Two parallel wire ropes, 1.5 mm thick and 10 mm apart, turn through 90° over this wheel on their way from a measuring machine's ram to its counterweight, with 71 N in both together or, if one fails, in the other alone. Measured from the wheel's axis and middle plane, the ropes' centrelines must run at a radius of 30 mm, a fixed plate lies 33 mm above the axis and a support bar 11 mm to one side; the wheel turns on a ball bearing of 26 mm outside diameter and 8 mm width, centred on the middle plane. It must run true and without care for years; 300 a year.

True running comes from cutting grooves and bearing seat in one chucking, so the wheel is turned from 6061-T6 bar. Hard anodising, 25 µm, protects the grooves from the steel ropes. The bearing seat is masked: half of the coat grows outward, which would narrow the bore by about 25 µm, more than its whole M7 tolerance of 21 µm, and squeeze the bearing.

The groove floor has a diameter of 58.5 mm, which puts the rope's centre at 30 mm. That is 40 rope diameters across, gentle bending for a thin rope. Each groove is 2 mm wide and 2.75 mm deep.

The rim is 64 mm across and leaves 1 mm to the plate above. A 1.5 mm rope cannot slip through that gap, even when slack.

At 18 mm width the wheel clears the bar by 2 mm. The bearing is pressed in from one side against a shoulder with a 22 mm hole. It sees at most about 71 × √2 = 100 N.

The part in build123d (millimetres):

```python
"""Sheave. The bore is M7 for a 6000 bearing."""

from build123d import *

ROPE_D = 1.5
ROPE_PITCH = 10
SHEAVE_D = 60
SHEAVE_RIM = 64
SHEAVE_W = 18
SHEAVE_GROOVE = 2
BEARING_D = 26
BEARING_W = 8
BARREL_MOUTH = 22


def both(size, middle=0):
    return (middle - size, middle + size)


def outline(points):
    """A polygon; a third number rounds that corner."""
    with BuildSketch() as shape:
        Polygon(*(p[:2] for p in points), align=None)
        for x, y, radius in (p for p in points if len(p) == 3):
            fillet(shape.vertices().sort_by_distance((x, y, 0))[0], radius)
    return shape.sketch


def turned(profile):
    """Radius and height, revolved about z."""
    revolve(Plane.XZ * outline(profile), Axis.Z)


bore, rim, root, w, seat = BEARING_D / 2 - 0.005, SHEAVE_RIM / 2, (SHEAVE_D - ROPE_D) / 2, SHEAVE_W / 2, -BEARING_W / 2
grooves = [p for middle in both(ROPE_PITCH / 2) for low, high in [both(SHEAVE_GROOVE / 2, middle)] for p in ((rim, low), (root, low), (root, high), (rim, high))]
with BuildPart() as sheave:
    turned([(BARREL_MOUTH / 2, -w), (rim, -w), *grooves, (rim, w - 0.5), (rim - 0.5, w), (bore + 0.5, w), (bore, w - 0.5), (bore, seat), (BARREL_MOUTH / 2, seat)])

result = sheave.part
```
